This is the inner plate of a gear arm on a pool robot; it closes the arm towards the body and holds one end of the idler's pin. Take the roller's axis as origin, y up the arm and z outward from the face where the arm's cover lies. At y = 78 the drive unit offers a 40.4 mm collar with its mouth at z = -6.5 and a 4 mm keyway facing the roller, and five screw bosses ending at z = -2 on a 25 mm radius, at 26, 90, 154, 206 and 334 degrees from x; a pinion hub sweeping 20.4 mm turns inside. The body's round shoulder there is 85 mm across and ends at z = -9. The body's arch over the roller, 99 mm across inside about the origin and with a 2.1 mm wall, cuts into the shoulder and ends at the same height. The idler turns on a 6 x 16 mm pin at y = 39.75, from z = 0.5 outward, and pushes it sideways with up to 240 N, shared with the cover. A 17 mm roller journal passes at the origin, behind a hollow 78 mm flange whose rim ends at z = -7 and whose web lies at z = -12. It runs in sandy chlorinated water; 40,000 a year.

Gear centres matter most here, so one moulding locates both the drive and the idler's pin. I choose ASA, with a 2 mm plate and two mould halves parted at the cover's face.

A pilot of about 40.2 mm enters the drive's collar and sets the centre; a 4 mm key beside it sets the angle. Five 3.2 mm holes let the screws through to the drive's bosses. The idler's pin stands in a blind seat 5.2 mm deep, in an 11 mm boss. Half of 240 N on 6 x 5.2 mm is 3.8 MPa, low for this plastic.

The roller's journal passes a bore that starts at 17.5 mm and widens outward. It shields the gears from coarse dirt and isn't meant to carry the roller. A rim 8.9 mm deep meets the body's shoulder and shuts it, and is cut away where the roller's flange turns. An arched wall carries on the body's arch and closes the shoulder on that side. Low lips on the outer face guide the cover into place.

CAD program (FreeCAD, mm):

```python
"""Arm back."""

import math
import FreeCAD as App
import Part
from FreeCAD import Vector

THIN = 2.0
DRAFT = 1.0
SMALL_CLEAR = 3.2
ARM_LENGTH = 78
SHOULDER_D = 85
SHOULDER_X = 161
ARCH_D = 99
ARCH_T = 2.1
ARM_X = 170
FLANGE_D, FLANGE_Y, NECK = 84, 31, [(-24.5, 8), (24.5, 8), (28.5, 72), (-28.5, 72)]
ARM_SCREW_R = 25
ARM_SCREW_ANGLES = (26, 154, 206, 334)
BACK_SCREW_ANGLE = 90
ARM_PILOT_D = 40.4
ARM_PILOT_X = (160.5, 163.5)
ARM_KEY_W = 4
MODULE = 1.5
IDLER_TEETH = 27
ROLLER_TEETH = 26
GEAR_Z = 0.5
IDLER_Y = MODULE * (ROLLER_TEETH + IDLER_TEETH) / 2
PIN_D = 6
PIN_SEAT = 4.9
JOURNAL_D = 17
PINION_HUB = (20.4, 8.4, 6.5)
CORE_X = (9, 156)
HUB_D = 78


def rect(x0, x1, y0, y1):
    return [(x0, y0), (x1, y0), (x1, y1), (x0, y1)]


def polar(r, angle):
    return r * math.cos(math.radians(angle)), r * math.sin(math.radians(angle))


def slope(angle):
    return math.tan(math.radians(angle))


def outline(points, z):
    """A closed polygon at height z."""
    return Part.makePolygon([Vector(x, y, z) for x, y in [*points, points[0]]])


def cone(at, z0, z1, d, draft=DRAFT):
    """A boss or hole of diameter d at z0 that runs to z1 with draft."""
    foot, along, length = Vector(*at, z0), Vector(0, 0, math.copysign(1, z1 - z0)), abs(z1 - z0)
    if not draft:
        return Part.makeCylinder(d / 2, length, foot, along)
    return Part.makeCone(d / 2, d / 2 - length * slope(draft), length, foot, along)


def pin(at, z0, z1, d):
    return cone(at, z0, z1, d, 0)


def section(profile):
    """A half section (radius, height) to be revolved about z."""
    return Part.Face(Part.makePolygon([Vector(r, 0, z) for r, z in [*profile, profile[0]]]))


def turned(profile, at=(0, 0)):
    solid = section(profile).revolve(Vector(0, 0, 0), Vector(0, 0, 1), 360)
    return solid.translated(Vector(*at, 0))


def seat(at, mouth, end, d, lead=0.6):
    """A plain bore with a lead-in at its mouth."""
    return turned([(0, mouth), (d / 2 + lead, mouth), (d / 2, mouth + math.copysign(lead, end - mouth)), (d / 2, end), (0, end)], at)


def beyond(y):
    """A block that holds everything past y."""
    return Part.makeBox(200, 200, 60, Vector(-100, y, -30))


SHOULDER = (0, ARM_LENGTH)
ARM_SCREWS = [tuple(Vector(*SHOULDER) + Vector(*polar(ARM_SCREW_R, angle)))[:2] for angle in ARM_SCREW_ANGLES]
BACK_SCREW = tuple(Vector(*SHOULDER) + Vector(*polar(ARM_SCREW_R, BACK_SCREW_ANGLE)))[:2]

r, flange, deep = SHOULDER_D / 2, FLANGE_D / 2, ARM_X - SHOULDER_X - 0.1
back = turned([(0, 0), (flange, 0), (flange - 0.1, -5), (flange - 2, -5), (flange - 2.1, -THIN), (0, -THIN)])
back = back.cut(beyond(FLANGE_Y))
rib = turned([(29.6, 0), (31.1, 0), (30.7, 1.6), (29.7, 1.6)]).cut(beyond(12))
shoulder = turned([(0, 0), (r - 0.1, 0), (r - 0.3, -deep), (r - 2.3, -deep), (r - 2.5, -THIN), (0, -THIN)], SHOULDER)
neck = Part.Face(outline(NECK, 0)).extrude(Vector(0, 0, -THIN))
back = back.multiFuse([shoulder, neck]).removeSplitter()
back = back.multiFuse([
    rib,
    cone((0, 0), -THIN, CORE_X[1] + THIN + 0.4 - ARM_X, JOURNAL_D + 5),
    pin((0, IDLER_Y), 0, GEAR_Z - 0.2, PIN_D + 5),
]).removeSplitter()

pilot_r, tip, arch_r = ARM_PILOT_D / 2 - 0.1, ARM_PILOT_X[0] - ARM_X, ARCH_D / 2
# enters the drive case's collar
pilot = turned([(pilot_r - 2.1, -1), (pilot_r + 0.06, -1), (pilot_r - 0.03, tip + 0.7), (pilot_r - 0.7, tip), (pilot_r - 1.9, tip)], SHOULDER)
# and is clocked by this key
key_y0, key_y1 = ARM_LENGTH - pilot_r - 2.3, ARM_LENGTH - pilot_r + 1
inset = abs(tip + 0.7 + 1) * slope(0.6)
key = Part.makeLoft([
    outline(rect(-ARM_KEY_W / 2, ARM_KEY_W / 2, key_y0, key_y1), -1),
    outline(rect(-ARM_KEY_W / 2 + inset, ARM_KEY_W / 2 - inset, key_y0 + inset, key_y1 - inset), tip + 0.7),
], True, True)
# guides the cover
guide = turned([(r - 4.3, 0), (r - 2.6, 0), (r - 3.2, 1.6), (r - 4.2, 1.6)], SHOULDER).common(beyond(ARM_LENGTH + 16))
# carries on the body's arch, and shuts the shoulder
arch = turned([(arch_r - 0.1, -1), (arch_r + ARCH_T + 0.1, -1), (arch_r + ARCH_T, -deep), (arch_r, -deep)])
arch = arch.common(pin(SHOULDER, 0, -deep, SHOULDER_D - 2.6))
for part in (pilot, key, guide, arch):
    back = back.fuse(part).removeSplitter()

back = back.cut([cone((0, 0), -deep - 4, 1, JOURNAL_D + 0.5, -0.5), pin(SHOULDER, -3, 1, PINION_HUB[0] + 1)])
back = back.cut([pin(at, -3, 1, SMALL_CLEAR) for at in (*ARM_SCREWS, BACK_SCREW)])
back = back.cut(turned([(r / 2, -5), (HUB_D / 2 + 1, -5), (HUB_D / 2 + 1.2, -deep), (r / 2, -deep)]))
back = back.fuse(cone((0, IDLER_Y), -THIN, -PIN_SEAT - 1.3, PIN_D + 5)).removeSplitter()
back = back.cut(seat((0, IDLER_Y), GEAR_Z - 0.2, -PIN_SEAT, PIN_D + 0.1, 0.4))

result = back.removeSplitter()
Part.show(result)
```
